An oil cooler of 5.5 kg hangs by one side face above the last cross tube of a weeder's frame, and this part holds it there. The tube is 50 mm square with 6 mm corner radii; from the middle of its top, the cooler's two M8 threads lie 43 mm behind and 71 mm up, and 9 mm ahead and 201 mm up, so that the cooler leans 22 degrees. The cooler's centre of mass is about 100 mm out sideways from the face it is held by; reckon with vertical jolts of 4 g, dust and wet soil, and 40 a year.

Both threads are in one face, so a single upright plate can reach them and no frame round the cooler is needed. It is laser-cut from 8 mm S355 and welded to the tube's top.

The foot is 32 mm long, because the tube's rounded corners leave only 38 mm of flat. It is also the weakest section, since the cooler hangs to one side. At 4 g the weight is 216 N; with a lever of 104 mm to the plate's middle it gives 22.4 N m, and 22.4 N m / 341 mm³ = 66 MPa.

From the foot the plate widens towards the holes and follows the cooler's lean. It ends 22 mm above the upper hole, with 18 and 20 mm corner radii. The 9 mm holes give the M8 bolts some play for lining up.

CAD program (build123d, mm):

```python
"""Cooler bracket. X points ahead and Z up; the middle of the tube's top lies at x = -1895, z = 361, and the plate's middle at y = 0."""

import math
from build123d import *

TUBE = (50, 50, 3)
FRAME_Z = 336
FRAME_TOP = FRAME_Z + TUBE[1] / 2
CROSS_X = (-900, -1250, -1895)
COOLER_AT, COOLER_Y, COOLER_LEAN, COOLER_BOLTS = (-1912, 497), -70, 22, [(0, -70), (0, 70)]
METRIC = {3: (0.5, 5.5, 2, 2.4, 5.5, 3.4), 4: (0.7, 7, 2.8, 3.2, 7, 4.5), 5: (0.8, 8, 3.5, 4.7, 8.5, 5.5), 6: (1, 10, 4, 5.2, 10, 6.6), 8: (1.25, 13, 5.3, 6.8, 13, 9),
          10: (1.5, 16, 6.4, 8.4, 16, 11), 12: (1.75, 18, 7.5, 10.8, 18, 13.5), 16: (2, 24, 10, 14.8, 24, 17.5)}
CLEAR = {d: row[5] for d, row in METRIC.items()}
RIGHT = (0, -1, 0)


def tan(degrees):
    return math.tan(math.radians(degrees))


def outline(points, holes=()):
    """A face through corners (u, v) or (u, v, radius), less holes (u, v, diameter)."""
    with BuildSketch() as sketch:
        corners = [p[:2] for p in points]
        turning = sum(a[0] * b[1] - b[0] * a[1] for a, b in zip(corners, corners[1:] + corners[:1]))
        Polygon(*(corners if turning > 0 else corners[::-1]), align=None)
        for u, v, *radius in points:
            if radius:
                fillet(sketch.vertices().sort_by_distance((u, v, 0))[0], radius[0])
        for u, v, d in holes:
            with Locations((u, v)):
                Circle(d / 2, mode=Mode.SUBTRACT)
    return sketch.sketch


def sized(points, d):
    return [(*p, d) for p in points]


def plate(face, t, plane=Plane.XZ, both=True):
    """A flat piece, t thick, about the plane or standing on it."""
    with BuildPart() as part:
        extrude(plane * face, t / 2 if both else t, dir=plane.z_dir, both=both)
    return part.part


COOLER = Plane((COOLER_AT[0], COOLER_Y, COOLER_AT[1]), x_dir=(1, 0, -tan(COOLER_LEAN)), z_dir=RIGHT)
COOLER_HOLES = [(p.X, p.Z) for p in map(COOLER.from_local_coords, COOLER_BOLTS)]

x, (low, top) = CROSS_X[2], COOLER_HOLES
corners = [(x + 16, FRAME_TOP), (top[0] + 28, top[1] + 22, 18), (top[0] - 18, top[1] + 22, 18), (low[0] - 26, low[1] - 10, 20), (x - 16, FRAME_TOP)]

result = plate(outline(corners, sized(COOLER_HOLES, CLEAR[8])), 8)
```
